Behind the cab of a small remote-control loader, this hinged cover closes the tail and lets warm air out. Datum: hinge axis at mid-width, cover shut; x forward, y left, z up, in mm.
- Body: side walls' inner faces at y ±21. Their rear outline runs through x -14.3, z -1.3 and x -24, z -13.8, then straight down to a sill at z -46.5. Inside the cover, the sill rises to z -44.5 from x -21 to -18.8, between both walls; the cover shuts against this step.
- Hinge: 2 mm screws from both sides, ending at y ±7.2. The cab's knuckles and the body's bosses fill y ±13.6 to ±21 round them.
- Catch: a fixed ridge on the left wall, y 15.2 to 21, crest at x -9.3, z -42.6.
- A gear inside swings back to x -20.2.
- Opens 56° by hand, without tools, and stays shut when driven.
- 60 a year.

The cover follows the body's rear outline and is 3 mm thick, which leaves the gear 0.8 mm. It is 41.4 mm wide, 0.3 mm clear of each wall, and notched at the top corners for the cab's knuckles. Between them it turns on the ends of the hinge screws.

A tongue on the left, 5.5 mm wide and 1.4 mm thick, keeps it shut. Its barb has to rise 0.75 mm over the ridge, 12.5 mm from the root. The strain is 3 × 1.4 × 0.75 / (2 × 12.5²) = 1.0%, which PLA bears if it bends along its layers. So the cover is printed standing on its left side.

A lip at the foot, 2 mm deep, gives a finger its hold. Two slots of 1.4 × 32 mm between the louvres on the slope let the warm air out.

CAD program (build123d, mm):

```python
"""Rear cover."""

from math import acos, atan2, cos, degrees, dist, radians, sin
from build123d import *

LEFT, RIGHT = 1, -1
HANDS = (RIGHT, LEFT)
PLAY = 0.3  # between pieces that move
CLEAR_D = 2.3
SINK = 1.8
LONG = 16
HINGE = (-1.5, 80.5)  # of cab and rear cover
HALF = 25
WALL = 4
INNER = HALF - WALL
REAR_X = -25.5
SILL_Z = 34
KNUCKLE_R = 2.5
SHOULDER = (-15.8, 79.2)
REAR_TOP = (REAR_X, 66.7)
HINGE_BOSS = 3
CAB_KNUCKLE = 4.4
COVER_T = 3
LOUVRES = 4
LOUVRE_H = 0.9
LIP_H = 2
VENT = (1.4, 32)  # between the lower louvres
TONGUE_Y, TONGUE_Z, TONGUE_T, TONGUE_END = 15.2, 38.6, 1.4, -8  # its catch, at the left wall
CATCH = (-10, 37.2)
CATCH_SLOPE = 130
CATCH_LAND = 0.5


def polar(r, angle, about=(0, 0)):
    return about[0] + r * cos(radians(angle)), about[1] + r * sin(radians(angle))


def bearing(start, end):
    return degrees(atan2(end[1] - start[1], end[0] - start[0]))


def seen_from(origin, point):
    return point[0] - origin[0], point[1] - origin[1]


def tangent(centre, r, point, way):
    """Where a line from the point touches the circle; way 1 lies counter-clockwise of the point."""
    return polar(r, bearing(centre, point) + way * degrees(acos(r / dist(centre, point))), centre)


def inset(points, by):
    """The corners of a counter-clockwise outline moved inward, by one distance for each edge."""
    corners = []
    for k, corner in enumerate(points):
        before, after = radians(bearing(points[k - 1], corner)), radians(bearing(corner, points[(k + 1) % len(points)]))
        a, b, turn = by[k - 1], by[k], sin(after - before)
        corners.append((corner[0] + (a * cos(after) - b * cos(before)) / turn, corner[1] + (a * sin(after) - b * sin(before)) / turn))
    return corners


def side(y):
    """The plane for a side outline; extrusions from it run to the right."""
    return Plane.XZ.offset(-y)


def band(hand, near, far):
    """The plane from which an extrusion by far - near fills that band on one hand."""
    return side(max(hand * near, hand * far))


def across(point, y, hand, angle=0):
    """A place on a side outline whose z axis points out to that hand."""
    return Plane((point[0], y, point[1]), x_dir=(cos(radians(angle)), 0, sin(radians(angle))), z_dir=(0, hand, 0)).location


CAB_KNUCKLE_Y = INNER - HINGE_BOSS - CAB_KNUCKLE  # the hinge screws draw the knuckles against the bosses

shoulder, brow, foot = (seen_from(HINGE, p) for p in (SHOULDER, REAR_TOP, (REAR_X, SILL_Z + PLAY)))
start = tangent((0, 0), KNUCKLE_R, shoulder, -1)
inside = inset([start, shoulder, brow, foot, (0, foot[1])], [COVER_T, COVER_T, COVER_T, 0, 0])
slant = bearing(shoulder, brow)
with BuildPart() as cover:
    with BuildSketch(side(0)):
        Polygon(start, shoulder, brow, foot, *inside[3:0:-1], polar(COVER_T, bearing(start, (0, 0)), start), align=None)
        Circle(KNUCKLE_R)
        with Locations(*[Location(polar(dist(shoulder, brow) * (k + 0.5) / LOUVRES, slant, shoulder), slant) for k in range(LOUVRES)]):
            Polygon((-1.5, 0.1), (0.6, -LOUVRE_H), (1.3, -LOUVRE_H), (1.3, 0.1), align=None)
        with Locations(foot):  # finger lip
            Polygon((0, 0), (0, 2 * LIP_H), (-LIP_H, LIP_H), (-LIP_H, 0), align=None)
    extrude(amount=INNER - PLAY, both=True)
    with BuildSketch(Plane.XY.offset(foot[1])):  # the lip's ends are bevelled
        for hand in HANDS:
            bevel = [(foot[0], INNER - PLAY), (foot[0] - LIP_H, INNER - PLAY), (foot[0] - LIP_H, INNER - PLAY - 2 * LIP_H)]
            Polygon(*[(x, hand * y) for x, y in bevel][::hand], align=None)
    extrude(amount=2 * LIP_H, mode=Mode.SUBTRACT)
    with BuildSketch(side(0)):  # vents
        with Locations(*[Location(polar(dist(shoulder, brow) * k / LOUVRES + VENT[0] / 2, slant, shoulder), slant) for k in (2, 3)]):
            Rectangle(VENT[0], 3 * COVER_T)
    extrude(amount=VENT[1] / 2, both=True, mode=Mode.SUBTRACT)
    with BuildSketch(band(LEFT, TONGUE_Y, INNER - PLAY)):  # a tongue whose barb drops behind the housing's keeper; 4 N at the lip opens it
        under, tip = TONGUE_Z - HINGE[1], seen_from(HINGE, CATCH)
        end, heel = TONGUE_END - HINGE[0], polar((under - tip[1]) / sin(radians(CATCH_SLOPE)), CATCH_SLOPE, tip)
        Polygon((inside[3][0], under), heel, tip, (tip[0] + CATCH_LAND, tip[1]), (end, under), (end, under + TONGUE_T), (inside[3][0], under + TONGUE_T), align=None)
    extrude(amount=INNER - PLAY - TONGUE_Y)
    for hand in HANDS:
        with BuildSketch(Plane.XY.offset(-10)):  # room for the cab's knuckle and the housing's boss
            notch = [(KNUCKLE_R + 1, CAB_KNUCKLE_Y - PLAY), (KNUCKLE_R + 1, INNER), (-6, INNER), (-6, CAB_KNUCKLE_Y - PLAY)]
            Polygon(*[(x, hand * y) for x, y in notch][::hand], align=None)
        extrude(amount=20, mode=Mode.SUBTRACT)
        with Locations(across((0, 0), hand * (HALF - SINK), hand)):
            Hole(CLEAR_D / 2, LONG + 1)

result = cover.part
```
